Needed 50,000 times a year, this part carries 37 g of ground coffee in the funnel of a stovetop pot and lets hot water rise through it evenly. The funnel's bore is 61.2 mm. A bead, 59.5 mm across inside, will be closed over the part's edge, and the start of a rounded cone supports it from below, with 0.5 mm between the two. The water comes from a central tube with an 11 mm bore, which the part should not throttle. It meets boiling water and is rinsed after every use.

A flat disc is enough, because the funnel supports its whole edge. It is stainless steel 304, 0.5 mm thick and 61.1 mm across, so it drops into the bore with 0.05 mm a side and lies closely between cone and bead.

The holes are 0.8 mm, or 1.6 times the thickness, which keeps the punches strong enough to perforate and blank the disc in one stroke. Eight rings at 3.2 mm round a central hole make 217 holes. Together they open 217 x 0.50 = 109 mm², slightly more than the tube's 95 mm².

The last ring lies 25.6 mm from the centre. This leaves a plain edge about 4.5 mm wide for the bead and the cone to hold. Passivating cleans up the cut steel.

CAD program (CadQuery, mm):

```python
"""Sieve."""

import math

import cadquery as cq

SEAM = 0.05  # play a side where one piece is set in another before it is welded or rolled in
PLATE_T = 0.5
HOLE_D = 0.8
HOLE_PITCH = 3.2
SIEVE_RINGS = 8
CUP_R = 31
CUP_T = 0.4
SIEVE_R = CUP_R - CUP_T - SEAM


def perforations(rings):
    """Centres of the holes: one in the middle, then rings of 6, 12, 18 and so on."""
    return [(0, 0)] + [
        (n * HOLE_PITCH * math.cos(math.pi * i / (3 * n)), n * HOLE_PITCH * math.sin(math.pi * i / (3 * n)))
        for n in range(1, rings + 1)
        for i in range(6 * n)
    ]


holes = perforations(SIEVE_RINGS)
sieve = (
    cq.Workplane("XY")
    .circle(SIEVE_R)
    .pushPoints(holes)
    .circle(HOLE_D / 2)
    .extrude(-PLATE_T)
)

result = sieve
```
